- Ties together the two side plates of a robot's upper arm, just above the elbow.
- The plates' inner faces are 44 mm apart. Each has two holes for M2.5 screws, 12 mm before and behind the arm's centre line, on one level 35 mm above the elbow axis.
- The elbow's lead comes down between the plates, 9 mm to one side of the centre and 14 mm behind it. It must go in from behind with its plugs already on, and move freely as the elbow bends by 120 degrees.
- An arm cover leaves about 42 mm fore and aft.
- Load: 30 N sideways on the hand, 127 mm from the elbow, twists the pair of plates with 3.8 N m.
- Dry indoor use; 80 a year.

A flat piece with threads in its ends is enough, so it is cut by laser from 6 mm 6061-T6 plate, then drilled and tapped in a jig. In that thickness an M2.5 thread keeps 1.75 mm of metal on each side.

The lead decides the outline. A notch 24 mm wide and 31 deep, open to the rear, lets it in sideways and gives it room to move. What remains is a U, 44 x 37 mm, with arms 10 mm wide for the screws and a web 6 mm deep across the front.

The web is the weak place. The 3.8 N m puts 87 N on each end, fore and aft in opposite directions. Where the web meets an arm, 12 mm from the middle, that bends it by 1.04 N m. On a 6 x 6 mm section this is 29 MPa, far below the alloy's 240 MPa.

The model, in FreeCAD:

```python
"""Elbow bridge. Notched behind for the elbow's lead.
z = 0 is its underside, 32 mm above the elbow axis; from the arm's centre line, x runs across to the plates and y to the rear."""

import math
import FreeCAD as App
import Part
from FreeCAD import Vector

MEDIUM_LENGTH, MEDIUM_GAP = 40, 2
BRIDGE = 6                                                  # plates that are tapped in their edges
ARM_FORK = MEDIUM_LENGTH / 2 + MEDIUM_GAP
ARM_HOLE = 12
X = Vector(1, 0, 0)
BOTH = (1, -1)


def outline(*corners):
    """A face through corners (u, v, radius)."""
    points, edges, ends = [Vector(c[0], c[1], 0) for c in corners], [], []
    for k, (p, c) in enumerate(zip(points, corners)):
        a = (points[k - 1] - p).normalize()
        b = (points[(k + 1) % len(points)] - p).normalize()
        half = math.acos(a.dot(b)) / 2
        run = c[2] / math.tan(half)
        middle = p + (a + b).normalize() * (c[2] / math.sin(half) - c[2])
        ends.append((p + a * run, middle, p + b * run))
    for (start, middle, end), following in zip(ends, ends[1:] + ends[:1]):
        edges.append(Part.Arc(start, middle, end).toShape())
        edges.append(Part.LineSegment(end, following[0]).toShape())
    return Part.Face(Part.Wire(edges))


def symmetric(*half):
    """The outline whose right half has these corners, from below upward."""
    return outline(*half, *[(-c[0], *c[1:]) for c in reversed(half)])


PITCH = {2.5: 0.45, 3: 0.5, 4: 0.7, 5: 0.8}


def tapped(m, at, along):
    """The cutter of a blind tapped hole, with its drill's deeper core and point."""
    depth = 2 * m + 1
    core = (m - PITCH[m]) / 2
    drill_depth = depth + 3 * PITCH[m]
    thread = Part.makeCylinder(m / 2, depth, at, along)
    drill = Part.makeCylinder(core, drill_depth, at, along)
    point = Part.makeCone(core, 0, 0.6 * core, at + along * drill_depth, along)
    return thread.multiFuse([drill, point]).removeSplitter()


def edge_holes(m, half, pitch):
    """Two tapped holes in each end of a bridge."""
    return [tapped(m, Vector(s * half, t * pitch, BRIDGE / 2), X * -s) for s in BOTH for t in BOTH]


p = symmetric((ARM_FORK, -20, 1), (ARM_FORK, 17, 1), (12, 17, 2), (12, -14, 5)).extrude(Vector(0, 0, BRIDGE))

result = p.cut(edge_holes(2.5, ARM_FORK, ARM_HOLE))
Part.show(result)
```
